Three equal clips hold a ring-shaped halogen lamp under the roof of its reflector. Design the clip; 9,000 are needed each year.

- The lamp is a quartz tube, 10 mm across, bent to a 40 mm radius. It weighs 28 g with its caps.
- The tube's axis lies 14 mm below the roof.
- The roof is 0.6 mm sheet with a 3.4 mm hole straight above the axis at each clip.
- A glass plate lies 25.5 mm below the roof and is taken off to change the lamp. The lamp then goes in and out from below, by hand and without tools.

The tube runs at 450 °C for ten minutes at a time, 60,000 times. The lid that holds all this swings through 99 degrees and may drop shut. The lamp must stay in place even when heat has taken some of the clip's spring.

The lamp has to snap in from below and stay there when the metal has tired. I folded a 0.5 mm strip of 301 spring steel into two legs, each with a vee that half embraces the tube. Laser cutting and folding suit so small a strip, and tumbling takes off edges that could scratch quartz.

Free, the vees stand 0.3 mm too close on each side, so they nip the tube. Below them the throat is 7.2 mm wide for a 10 mm tube. If heat relaxes the nip, the throat is still nearly 2 mm too narrow to let the tube fall.

Each leg springs out 1.4 mm as the tube passes. Taken as a plain strip 17.5 mm long, it sees 3 × 190,000 × 0.5 × 1.4 / (2 × 17.5²) = 650 MPa, which hard 301 bears. The lips below flare outward to guide the tube in.

The strip is only 5 mm wide: over that length the ring's curve departs by 5² / (8 × 40) = 0.08 mm. A 3.2 mm hole takes a screw above the tube.

The model, in CadQuery:

```python
"""Lamp clip. Opens downward. The tube clicks through its throat with 5 N and lies in two vees, which keep it by their shape."""

import math
import cadquery as cq


def tan(degrees):
    return math.tan(math.radians(degrees))


ROOF_Z = 180
LAMP_TUBE = 10
LAMP_Z = 166
CLIP_T = 0.5
CLIP_W = 5
CLIP_VEE = 30
CLIP_NIP = 0.3


def folded(line, plane, width, t, r):
    """Sheet whose middle runs through the corners of line, bent to the inner radius r."""
    corners = [cq.Vector(*p) for p in line]
    ways = [(b - a).normalized() for a, b in zip(corners, corners[1:])]
    normals = [cq.Vector(-way.y, way.x) * (t / 2) for way in ways]

    # Each point of the middle line, with the step from it to the sheet's face
    middle = [(corners[0], normals[0])]
    for i, corner in enumerate(corners[1:-1]):
        before, after = ways[i], ways[i + 1]
        setback = (r + t / 2) * math.tan(before.getAngle(after) / 2)
        middle.append((corner - before * setback, normals[i]))
        middle.append((corner + after * setback, normals[i + 1]))
    middle.append((corners[-1], normals[-1]))

    there = [((p + n).x, (p + n).y) for p, n in middle]
    back = [((p - n).x, (p - n).y) for p, n in reversed(middle)]

    sheet = cq.Workplane(plane).moveTo(*there[0])
    for face in (there, back):
        if face is back:
            sheet = sheet.lineTo(*back[0])
        for bend_start, bend_end in zip(face[1:-1:2], face[2:-1:2]):
            sheet = sheet.lineTo(*bend_start).tangentArcPoint(bend_end, relative=False)
        sheet = sheet.lineTo(*face[-1])
    return sheet.close().extrude(width / 2, both=True)


t, z, flank, lip = CLIP_T, LAMP_Z - ROOF_Z, 4.4, 3.6
sin, cos = math.sin(math.radians(CLIP_VEE)), math.cos(math.radians(CLIP_VEE))
vee = ((LAMP_TUBE + t) / 2 - CLIP_NIP) / cos
leg = [
    (5.6, -t / 2),
    (vee - flank * sin, z + flank * cos),
    (vee, z),
    (vee - flank * sin, z - flank * cos),
    (vee - (flank - lip) * sin, z - (flank + lip) * cos),
]
clip = folded([(-x, z) for x, z in leg[::-1]] + leg, "XZ", CLIP_W, t, 4 * t)
clip = clip.cut(cq.Workplane("XY").circle(3.2 / 2).extrude(-t))

result = clip
```
